A block on the wrist of a training glove shares one air supply among five digits and houses four hand valves.

Datum: the row of valve axes; height 0 at the tubes' axes; forward is toward the fingers.

- Valves at 8.5 and 25.5 mm on both sides of the centre. Each plug has a 6.1 mm journal and a rubber sleeve whose lips measure 6.65 mm before fitting. They seal in a bore of 6.2 to 6.4 mm.
- The sleeve's 6.9 mm bead must catch under an edge 3.1 mm below the datum.
- Each plug's hub turns 5.6 mm above the datum. Two notches in it, 135 degrees wide and 2.1 mm deep, must stop it at open and after 75 degrees.
- Four tubes of 3 mm bore leave forward. At the rear, 17 mm off centre, are the hose (4 mm bore) on one side and the thumb's tube (3 mm) on the other.
- A flat underside is bonded to a strap.
- A label, 60.5 x 26 mm and 0.3 mm thick, is glued flush into the top of the block, behind the valves.
- Air from -50 to 105 kPa. 20,000 a year.

I mould the valve housings, tube barbs and air passage as one ABS piece, so that only the plugs and one bottom plate remain to be sealed. Behind four 10 mm barrels lies a flat case, 63 x 30 x 11 mm.

One core pin for each finger passes through its barb and barrel straight into the gallery, so no cross hole needs plugging. The mould parts through the barbs, and the airways are 2.2 mm. The gallery is a U, 5 mm wide and 7.5 mm high once shut: 37 mm2 against 3.8 in an airway, so the digits fill alike. Ribs of 1.2 mm wall it off from blind cells, which only save plastic.

It opens downward for the mould's core, and a cemented 1.5 mm plate shuts it. At 0.1 MPa on 500 mm2 that joint carries 50 N.

Each bore tapers from 6.4 to 6.2 mm and ends in a ledge for the bead. Two lugs, 60 degrees wide, leave the notches their 75 degrees.

The part in CadQuery (millimetres):

```python
"""Manifold. Four valve barrels ahead of a flat case. Ribs inside wall off a U-shaped gallery that joins all six ports."""

import math
import cadquery as cq

DRAFT = 1
BARB_L, AIRWAY = 5.5, 2.2
TUBE_BARB, HOSE_BARB = (4.05, 4.4, 4), (4.3, 4.7, 4.1)  # shank, crest and tip
VALVE_PITCH, BARREL_D, BARREL_HALF = 17, 10, 5.5
VALVE_YS = [VALVE_PITCH * k for k in (1.5, 0.5, -0.5, -1.5)]
MANIFOLD_FRONT, MANIFOLD_REAR, MANIFOLD_W, MANIFOLD_R, FRONT_R, MANIFOLD_RIM, PORT_Y = -4, -34, 63, 9, 0.8, 1.1, 17
MANIFOLD_WALL, MANIFOLD_RIB, GALLERY_W, BASE_T, LABEL_T = 2, 1.2, 5, 1.5, 0.3
BORE_TOP_D, BORE_END_D, LEDGE_Z, RECESS_D = 6.4, 6.2, -3.1, 7.6
LUG_H, NOTCH_START, NOTCH_ANGLE = 2, -22.5, 135
FINGER_TURN = 75


def barb(size=TUBE_BARB):
    """A barb along x, its root at the origin."""
    shank, crest, tip = size
    return (
        cq.Workplane("XY")
        .polyline([(-1, 0), (BARB_L, 0), (BARB_L, tip / 2), (2.8, crest / 2), (2.5, shank / 2), (-1, shank / 2)])
        .close()
        .revolve(360, (0, 0), (1, 0))
    )


def airway(start, end):
    """The drafted bore behind a barb, from its tip at start in to end along x."""
    return cq.Workplane("YZ", origin=(start, 0, 0)).circle(AIRWAY / 2).extrude(end - start, taper=0.25)


def sectors(inner, outer, angle):
    """Two opposite parts of a ring, each from a lug's edge on through the angle."""
    rays = [math.radians(NOTCH_START + angle * k / 2) for k in range(3)]
    wedge = [(0.01, 0), *[(0.01 + 2 * outer * math.cos(a), 2 * outer * math.sin(a)) for a in rays], (0.01, 0)]
    return (
        cq.Sketch()
        .polygon(wedge)
        .polygon([(-x, -y) for x, y in wedge])
        .circle(outer, mode="i")
        .circle(inner, mode="s")
    )


def barrel(turn):
    """A valve's barrel with the two lugs that stop its plug, open and after that turn."""
    lugs = (
        cq.Workplane("XY", origin=(0, 0, BARREL_HALF))
        .placeSketch(sectors(BORE_TOP_D / 2 + 0.4, BARREL_D / 2 - 0.2, NOTCH_ANGLE - turn))
        .extrude(LUG_H, taper=DRAFT * 0.7)
    )
    return cq.Workplane("XY").circle(BARREL_D / 2).extrude(BARREL_HALF, both=True, taper=DRAFT).union(lugs)


def barrel_bore():
    return (
        cq.Workplane("XZ")
        .polyline([
            (0, -BARREL_HALF), (RECESS_D / 2 + 0.05, -BARREL_HALF), (RECESS_D / 2, LEDGE_Z), (BORE_END_D / 2, LEDGE_Z),
            (BORE_TOP_D / 2, BARREL_HALF - 0.8), (BORE_TOP_D / 2 + 0.3, BARREL_HALF), (0, BARREL_HALF),
        ])
        .close()
        .revolve(360, (0, 0), (0, 1))
    )


def manifold_plan(inset, front):
    rear = MANIFOLD_REAR + inset
    return (
        cq.Sketch()
        .push([((rear + front) / 2, 0)])
        .rect(front - rear, MANIFOLD_W - 2 * inset)
        .reset()
        .vertices("<X")
        .fillet(MANIFOLD_R - inset)
        .reset()
        .vertices(">X")
        .fillet(FRONT_R)
        .reset()
    )


GALLERY_X, BASE_FRONT, LABEL_FRONT = MANIFOLD_FRONT - 2.4, MANIFOLD_FRONT - 1.4, MANIFOLD_FRONT - 2.6
FINGER_AIRWAY, REAR_AIRWAY = GALLERY_X - 1 - BARREL_D / 2, -MANIFOLD_WALL - 1

outer, rebate, label = manifold_plan(0, MANIFOLD_FRONT), manifold_plan(MANIFOLD_RIM, BASE_FRONT), manifold_plan(MANIFOLD_RIM, LABEL_FRONT)
valve, bore, nipple, inlet = barrel(FINGER_TURN), barrel_bore(), barb(), barb(HOSE_BARB)
front_way, rear_way = airway(BARB_L, FINGER_AIRWAY), airway(BARB_L, REAR_AIRWAY)
rib_x, leg = GALLERY_X - GALLERY_W, GALLERY_W / 2 + MANIFOLD_RIB
leg_l = rib_x - MANIFOLD_REAR - MANIFOLD_WALL
room = (
    manifold_plan(MANIFOLD_WALL, GALLERY_X)
    .push([(rib_x - MANIFOLD_RIB / 2, 0)])
    .rect(MANIFOLD_RIB, MANIFOLD_W, mode="s")
    .reset()
    .push([(rib_x + MANIFOLD_REAR / 2, PORT_Y), (rib_x + MANIFOLD_REAR / 2, -PORT_Y)])
    .rect(-MANIFOLD_REAR, 2 * leg, mode="s")
    .reset()
    .push([(rib_x - leg_l / 2, PORT_Y), (rib_x - leg_l / 2, -PORT_Y)])
    .rect(leg_l, GALLERY_W)
    .reset()
    .clean()
)

underside = cq.Workplane("XY", origin=(0, 0, -BARREL_HALF))
top = cq.Workplane("XY", origin=(0, 0, BARREL_HALF))

part = cq.Workplane("XY").placeSketch(outer).extrude(BARREL_HALF, both=True, taper=DRAFT)
for y in VALVE_YS:
    part = part.union(valve.translate((0, y, 0))).cut(bore.translate((0, y, 0)))
    part = part.union(nipple.translate((BARREL_D / 2, y, 0)))
for tube, y in ((inlet, PORT_Y), (nipple, -PORT_Y)):
    part = part.union(tube.rotate((0, 0, 0), (0, 0, 1), 180).translate((MANIFOLD_REAR, y, 0)))

part = (
    part.cut(underside.placeSketch(room).extrude(2 * BARREL_HALF - MANIFOLD_WALL, taper=DRAFT * 0.6))
    .cut(underside.placeSketch(rebate).extrude(BASE_T))
    .cut(top.placeSketch(label).extrude(-LABEL_T))
)
for y in VALVE_YS:
    part = part.cut(front_way.translate((BARREL_D / 2, y, 0)))
for y in (PORT_Y, -PORT_Y):
    part = part.cut(rear_way.rotate((0, 0, 0), (0, 0, 1), 180).translate((MANIFOLD_REAR, y, 0)))

result = part
```
